- Holds up the handle of a parked trailer dolly, and ends its downward travel.
- Datum: the point on the handle's underside midway between two M10 bolts, 240 mm apart, that hold this part.
- The handle is a 30 mm square tube. When parked, it rises to the rear at 18°, and the datum is 233.5 mm above the ground.
- Load: 1,250 N straight up from the ground, with a trailer on and somebody leaning on the grips. It must bear 1.5 times that.
- The ground is concrete or asphalt, often wet.
- It must not dig in or catch when the handle is lifted.
- Yearly need: 30,000.

A V of flat steel with a tab at each end reaches both bolts in one piece. Its legs splay 22° from the handle's square, so with the handle at 18° the rear leg stands within 4° of upright. It takes nearly all the load as plain compression, about 1,160 N.

That leg is some 271 mm long, so buckling sets the thickness. At 25 × 4 mm it buckles at about 3.8 kN. At 3 mm it would be 1.6 kN, below the 1.74 kN of the proof load. Strength is no issue, so S235 will do.

The point of the V is bent to an 8 mm outside radius, which gives a smooth foot about 245 mm below the handle. The strip is pierced with two 11 mm holes and cropped; the tabs are bent first, then the V.

The part in FreeCAD (millimetres):

```python
"""Stand."""

import math
import FreeCAD as App
import Part
from FreeCAD import Vector

SLOPE = 18  # of the handle, degrees
HOLE = {8: 9, 10: 11, 12: 13.5, 18: 20}  # clearance holes by thread (ISO 273)
TYRE_D = 260
AXLE_D = 27
HANDLE_W = 30
CHANNEL_T = 3
BRACKET_TOP = AXLE_D / 2 + CHANNEL_T
CONNECTOR_TOP = BRACKET_TOP - CHANNEL_T
HANDLE_TOP = CONNECTOR_TOP - CHANNEL_T
HANDLE_BOTTOM = HANDLE_TOP - HANDLE_W
HANDLE_BOLTS = (235, 275, 515)
STAND_W, STAND_T, STAND_BEND, STAND_TAB_END, STAND_TAB = 25, 4, 4, 15, 19
STAND_X, STAND_PITCH = (HANDLE_BOLTS[1] + HANDLE_BOLTS[2]) / 2, HANDLE_BOLTS[2] - HANDLE_BOLTS[1]


def stand_edges():
    """The stand's upper and lower edges with sharp corners, deep enough for its round foot to meet the ground."""
    slope, half, radius = math.radians(SLOPE), STAND_PITCH / 2 - STAND_TAB, STAND_BEND + STAND_T / 2
    drop = (TYRE_D / 2 + STAND_X * math.sin(slope) - STAND_BEND - STAND_T) / math.cos(slope) + HANDLE_BOTTOM - STAND_T / 2
    splay = math.atan2(half, drop) - math.asin(radius / math.hypot(half, drop))
    end, foot = STAND_PITCH / 2 + STAND_TAB_END, -STAND_T / 2 - half / math.tan(splay)
    shift = STAND_T / 2 * (1 / math.cos(splay) - math.tan(splay))
    rise = STAND_T / 2 / math.sin(splay)
    upper = [(-end, 0), (shift - half, 0), (0, foot + rise), (half - shift, 0), (end, 0)]
    lower = [(-end, -STAND_T), (-half - shift, -STAND_T), (0, foot - rise), (half + shift, -STAND_T), (end, -STAND_T)]
    return upper, lower


upper, lower = stand_edges()
points = [Vector(x, -STAND_W / 2, z) for x, z in upper + lower[::-1]]
stand = Part.Face(Part.makePolygon(points + points[:1])).extrude(Vector(0, STAND_W, 0))

# bends, with inside radius STAND_BEND
inside = [lower[1], upper[2], lower[3]]
outside = [upper[1], lower[2], upper[3]]
for corners, radius in ((inside, STAND_BEND), (outside, STAND_BEND + STAND_T)):
    middles = [Vector(x, 0, z) for x, z in corners]
    edges = [e for e in stand.Edges if any(e.CenterOfMass.distanceToPoint(m) < 0.01 for m in middles)]
    stand = stand.makeFillet(radius, edges)

for x in (-STAND_PITCH / 2, STAND_PITCH / 2):
    stand = stand.cut(Part.makeCylinder(HOLE[10] / 2, 3 * STAND_T, Vector(x, 0, -2 * STAND_T)))

result = stand
Part.show(result)
```
